- Closes the underside of a microscope table's left wing, over a motor and its wiring.
- Datum: x right from the plate's middle, y back from its front edge, z up, with the plate's underside at 45.5. The wing ends at x -155 and y 45.5.
- Inside: motor and drive, x -131 to -58, y 8 to 43.2, down to z 3.5.
- A bracket has faces at y 4.5 and 43.5, x -151 to -119, its lower left corner cut from (-151, 18.5) to (-137, 6.5). M3 threads: near face (x -124.2, z 37.8), far face (-123.5, 24).
- An M2.5 thread in the plate at (-50, 5.8).
- A cable bush, 15 across, sticks out forward at (x -139.5, z 22). The cover must come off downward past it.
- A slider passes the right side at y 14.5 to 37.5, above z 41.
- The fixed base begins at x -49.5, below z 39.2. Its front edge stands at y 13 with the table in its zero place, and anywhere from y 7 (table fully back) to 63 (fully forward) as the table travels.
- Hands, oil, alcohol. 400 a year.

I fold this box from one blank of 1 mm steel and paint it; a moulded cover would need a tool that 400 a year hardly repay. It runs from x -154 to -53.8 and y 3.5 to 44.5, so the wing overhangs it and hides its edge. The floor lies at z 0, with 2.5 between its inner face and the drive. A bevel from (-154, 18) to (-133, 0) follows the bracket's cut corner and gives the hand a softer edge.

The end walls lie against the bracket's faces, and each has one 3.4 hole. The front wall has a slot 16.4 wide, open at the top, so the cover drops past the bush with 0.7 on either side.

The right wall is cut down to z 40 between y 10.5 and 40 for the slider. In front of that window a small tab folds outward under the plate. It takes the third screw and lies well above the base, but reaches 3 over it in x. With the table fully back, the base's front edge at y 7 stands under the tab, which ends at y 10.5, and the cover can't drop. Run the table at least 5 forward before taking the cover off. The corners keep 0.2 seams and need no welding.

CAD program (build123d, mm):

```python
"""Left cover. It is drawn in the stage's own x and y, with its floor at z = 0."""

from build123d import *

TOP, PLATE_T = 54, 8.5
UNDER = TOP - PLATE_T
FRONT_SCREWS, FRONT_SCREW_Y = (-50, -19, 12, 43, 74), 5.8
COVER_T, COVER_R = 1, 0.8
SEAM, BEND_RELIEF = 0.2, 1  # the folded corners keep open seams and small reliefs
COVER_TOP = UNDER - 0.2
LEFT_PROFILE = ((-154, COVER_TOP), (-154, 18), (-133, 0), (-53.8, 0), (-53.8, UNDER - COVER_T - COVER_R))
LEFT_Y = (3.5, 44.5)
LEFT_TAB, LEFT_WINDOW = (10.5, -46.5), (40, 40)
BUSH_AT = (-139.5, 22)
CUT_OUT_W = 16.4
FRONT_COVER_SCREW = (-124.2, 37.8)
REAR_COVER_SCREW = (-123.5, 24)
CLEAR = {2: 2.4, 2.5: 2.9, 3: 3.4}
HIGH = (Align.CENTER, Align.CENTER, Align.MAX)
UP, DOWN, LEFT, RIGHT, NEAR, FAR = (0, 0, 1), (0, 0, -1), (-1, 0, 0), (1, 0, 0), (0, -1, 0), (0, 1, 0)
CUT = Mode.SUBTRACT


def at(point, z=UP, x=None):
    """A place whose z points along z."""
    return Location(Plane(origin=point, z_dir=z, x_dir=x or (FAR if z in (LEFT, RIGHT) else RIGHT)))


def block(x, y, z, mode=Mode.ADD):
    """A block between the limits x, y and z."""
    with Locations((sum(x) / 2, sum(y) / 2, sum(z) / 2)):
        Box(abs(x[1] - x[0]), abs(y[1] - y[0]), abs(z[1] - z[0]), mode=mode)


def both(size, middle=0):
    return middle - size / 2, middle + size / 2


def outline(*corners):
    """A sketch through the corners (x, y) or (x, y, radius)."""
    if sum(a[0] * b[1] - a[1] * b[0] for a, b in zip(corners, corners[1:] + corners[:1])) < 0:
        corners = corners[::-1]
    with BuildSketch() as sketch:
        Polygon(*[c[:2] for c in corners], align=None)
        for corner in corners:
            if len(corner) > 2 and corner[2]:
                fillet(sketch.vertices().sort_by_distance((*corner[:2], 0))[0], corner[2])
    return sketch.sketch


def area(x, y, radius=0):
    """A rectangle between the limits x and y, with round corners."""
    return outline((x[0], y[0], radius), (x[1], y[0], radius), (x[1], y[1], radius), (x[0], y[1], radius))


def bore(d, depth):
    Cylinder(d / 2, depth, align=HIGH, mode=CUT)


def fold(centre, along, start, length, radius, thickness):
    """A right-angled bend of sheet round the line from centre along 'along'; it starts on the side 'start' and turns right-handed."""
    plane = Plane(origin=centre, x_dir=start, z_dir=Vector(start).cross(Vector(along)))
    revolve(plane * area((radius, radius + thickness), (0, length)), Axis(centre, along), 90)


def upright(sketch, y, mode=Mode.ADD):
    """Extrudes a sketch (x, z) between the limits y."""
    extrude(Plane.XZ.offset(-y[0]) * sketch, y[1] - y[0], FAR, mode=mode)


def inset(profile, by):
    """The corners of a cover's profile, moved inward."""
    points = [Vector(p) for p in profile]
    normals = [Vector(0, 0, 1).cross(b - a).normalized() for a, b in zip(points, points[1:])]
    moves = [normals[0], *[(a + b) / (1 + a.dot(b)) for a, b in zip(normals, normals[1:])], normals[-1]]
    return [tuple(p + by * m)[:2] for p, m in zip(points, moves)]


def trough(profile, y, floor, near_wall=True):
    """Floor, bevel and side walls of a cover, with the bends for its end walls; floor: the number of the floor's first corner."""
    outer, inner, zone = profile, inset(profile, COVER_T), COVER_R + COVER_T
    z, (x0, x1) = profile[floor][1], [p[0] for p in inset(profile, zone)[floor:floor + 2]]
    upright(outline(outer[0], *[(*p, zone) for p in outer[1:-1]], outer[-1], inner[-1], *[(*p, COVER_R) for p in inner[-2:0:-1]], inner[0]), y)
    for end in y if near_wall else y[1:]:
        block((x0, x1), both(2 * zone, end), (z, z + COVER_T), CUT)
    x0, x1 = x0 + BEND_RELIEF, x1 - BEND_RELIEF
    if near_wall:
        fold((x0, y[0] + zone, z + zone), RIGHT, NEAR, x1 - x0, COVER_R, COVER_T)
    fold((x0, y[1] - zone, z + zone), RIGHT, DOWN, x1 - x0, COVER_R, COVER_T)
    return (x0, x1), z + zone


def end_wall(corners, root_x, root_z):
    """An end wall inside the trough; it stands on its bend, which runs between root_x at the height root_z."""
    return (outline(*corners) & area((-200, 200), (root_z + BEND_RELIEF, TOP))) + area(root_x, (root_z, root_z + BEND_RELIEF + 1))


side, zone = LEFT_PROFILE[-1][0], COVER_R + COVER_T
with BuildPart() as cover:
    root = trough(LEFT_PROFILE, LEFT_Y, 2)
    edge = inset(LEFT_PROFILE, COVER_T + SEAM)
    wall = end_wall([*edge[:-1], (edge[-1][0], COVER_TOP)], *root)
    with BuildSketch() as cut_out:  # the cover comes off downward, past the cable's bush
        with Locations((BUSH_AT[0], BUSH_AT[1] + 20)):
            SlotCenterToCenter(40, CUT_OUT_W, rotation=90)
    upright(wall - cut_out.sketch, (LEFT_Y[0], LEFT_Y[0] + COVER_T))
    upright(wall, (LEFT_Y[1] - COVER_T, LEFT_Y[1]))
    block((side - COVER_T, side), (LEFT_TAB[0], LEFT_WINDOW[0]), (LEFT_WINDOW[1], TOP), CUT)  # the slider passes here
    fold((side + COVER_R, LEFT_Y[0], UNDER - zone), FAR, LEFT, LEFT_TAB[0] - LEFT_Y[0], COVER_R, COVER_T)
    block((side + COVER_R, LEFT_TAB[1]), (LEFT_Y[0], LEFT_TAB[0]), (UNDER - COVER_T, UNDER))
    with Locations(at((FRONT_COVER_SCREW[0], LEFT_Y[0], FRONT_COVER_SCREW[1]), NEAR), at((REAR_COVER_SCREW[0], LEFT_Y[1], REAR_COVER_SCREW[1]), FAR)):
        bore(CLEAR[3], COVER_T)
    with Locations((FRONT_SCREWS[0], FRONT_SCREW_Y, UNDER)):
        bore(CLEAR[2.5], COVER_T)

result = cover.part
```
